The cylinder and links of a grapple act on one pin, and this lever takes an outer share of it into the jaw. Origin at the jaw's pivot, x toward the tines, y up.

The pin is 49.9 mm in diameter at (−84, 30). The lever sits on a 90 mm root tube at (159, 33), an 80 mm tie tube at (270, −26) and an 8 mm strap laid under both. Worst load at the pin: 61 kN, in any direction. Axially there is room from 132 to 167 mm off the jaw's middle. A 68 mm nut and 75 mm washer on the pivot axis must pass through this plane at assembly. When the grapple shuts, the other jaw's tines pass in the same plane, so stay within x = 285. Stones get in here. 300 a year.

The nut decides the shape. The lever has to arch over the pivot, so its underside there is a hollow of R48 about (0, −6). That leaves at least 42 mm from the axis, against 37.5 for the washer.

Above the hollow 58 mm of depth remains. The pin lies 94 mm from the middle of that section, so 61 kN makes up to 5.7 kNm. At the full 35 mm of thickness the section modulus is 19,600 mm³, and the bending stress 291 MPa. That suits 450 HB wear plate, plasma cut at this thickness and preheated for welding.

The plate rides over the root tube and is open underneath. Its toe ends on the tie tube at x = 280, short of the passing tines. The boss round the pin has a radius of 46 mm. Its 50 mm bore is finished in line after welding and has a 1 mm lead-in on one face for driving the pin.

The part in CadQuery (millimetres):

```python
"""Outer lever. Rides on the tubes and their strap; it is open underneath"""

import cadquery as cq
from math import acos, asin, atan2, cos, degrees, dist, radians, sin

BARREL_PIN = (-84, 30)  # on the three-tine jaw
BIG_TUBE, SMALL_TUBE = (159, 33, 45), (270, -26, 40)
STRAP_T = 8  # a strap lies under both tubes
CUSP_AT = 22  # where a plate's two points between tube and strap are cut off; the weld fills the rest
WELD_GAP = 0.15  # where a piece is laid against another
TUBE_PLAY = 1.6  # on a tube's diameter and the strap's thickness, which are as rolled; a plate hangs on them, so the play lies underneath
OUTER_LEVER_T = 35
LEVER_BOSS = 46
LEVER_NOSE = (*BIG_TUBE[:2], 67)
LEVER_SHOULDER = (-35, 54, 46)
NUT_RELIEF, OUTER_LEVER_SOLE = (0, -6, -48), 18  # lets the main pin's nut past the outer levers
OUTER_LEVER_TOE = (280, 33, 0)  # the outer levers end on the tie tube, so that the other jaw's inner tines pass them
PIN_BORE = 50
LEAD_IN = 1


def on(circle, heading, inset=0):
    x, y, r = circle[:3]
    return x + (r - inset) * cos(radians(heading)), y + (r - inset) * sin(radians(heading))


def heading(a, b):
    return degrees(atan2(b[1] - a[1], b[0] - a[0]))


def tangent(a, b):
    """Heading of the outward normal of the straight from circle a to circle b."""
    return heading(a, b) + degrees(acos((a[2] - b[2]) / dist(a[:2], b[:2])))


def crossing(a, b, side):
    """Heading, from the centre of circle a, of one of the points where circle b cuts it."""
    span = dist(a[:2], b[:2])
    return heading(a, b) + side * degrees(acos((a[2] ** 2 + span**2 - b[2] ** 2) / (2 * abs(a[2]) * span)))


def belt(*circles, first, last):
    """The turns of a belt laid round circles, open between two headings."""
    normals = [tangent(a, b) for a, b in zip(circles, circles[1:])]
    return [(*circle, a, b) for circle, a, b in zip(circles, [first, *normals], [*normals, last])]


def swing(turn):
    """Degrees through which the normal swings in a turn: negative round a convex one."""
    _, _, r, a, b = turn
    return -((a - b) % 360) if r > 0 else (b - a) % 360


def outline(*items):
    """A closed wire through corners and turns, joined by straights."""
    ends = [(item, item) if len(item) == 2 else (on(item, item[3]), on(item, item[4])) for item in items]
    rim = cq.Workplane("XY").moveTo(*ends[0][0])
    for item, (start, end), (following, _) in zip(items, ends, ends[1:] + ends[:1]):
        if dist(start, end) > 1e-6:
            rim = rim.threePointArc(on(item, item[3] + swing(item) / 2), end)
        if dist(end, following) > 1e-6:
            rim = rim.lineTo(*following)
    return rim.close()


def tube_hole(tube):
    return *on((*tube[:2], TUBE_PLAY / 2 - WELD_GAP), STRAP_SIDE), tube[2] + TUBE_PLAY / 2


def under_tubes(depth, lap=0):
    """Two points at a depth under the face on which the strap lies, a lap beyond its root edge and its tie edge."""
    return [on((*on(tube, STRAP_SIDE, -depth), lap), STRAP_SIDE + turn) for tube, turn in ((BIG_TUBE, -90), (SMALL_TUBE, 90))]


def tube_holes(body, thickness):
    """Holes for both cross tubes, joined by a slot for their strap."""
    for tube in (BIG_TUBE, SMALL_TUBE):
        x, y, r = tube_hole(tube)
        body = body.cut(cq.Workplane("XY").moveTo(x, y).circle(r).extrude(thickness))
    root, tie = under_tubes(-WELD_GAP, TUBE_PLAY / 2)
    slot = outline(root, BIG_TUBE[:2], *under_tubes(-WELD_GAP, -CUSP_AT), SMALL_TUBE[:2], tie,
                   *under_tubes(STRAP_T + TUBE_PLAY - WELD_GAP, TUBE_PLAY / 2)[::-1])
    return body.cut(slot.extrude(thickness))


STRAP_SIDE = tangent(SMALL_TUBE, BIG_TUBE) % 360

boss, relief = (*BARREL_PIN, LEVER_BOSS), degrees(asin((OUTER_LEVER_SOLE - NUT_RELIEF[1]) / -NUT_RELIEF[2]))
plate = outline(
    *belt(boss, LEVER_SHOULDER, LEVER_NOSE, OUTER_LEVER_TOE, first=crossing(boss, NUT_RELIEF, -1), last=0),
    SMALL_TUBE[:2], on(SMALL_TUBE, STRAP_SIDE), on(BIG_TUBE, STRAP_SIDE), (BIG_TUBE[0], OUTER_LEVER_SOLE),
    (*NUT_RELIEF, relief + 180, crossing(NUT_RELIEF, boss, 1) + 180),
).extrude(OUTER_LEVER_T)

result = (
    tube_holes(plate, OUTER_LEVER_T)
    .faces(">Z")
    .workplane(origin=(*BARREL_PIN, OUTER_LEVER_T))
    .cskHole(PIN_BORE, PIN_BORE + 2 * LEAD_IN, 90)
)
```
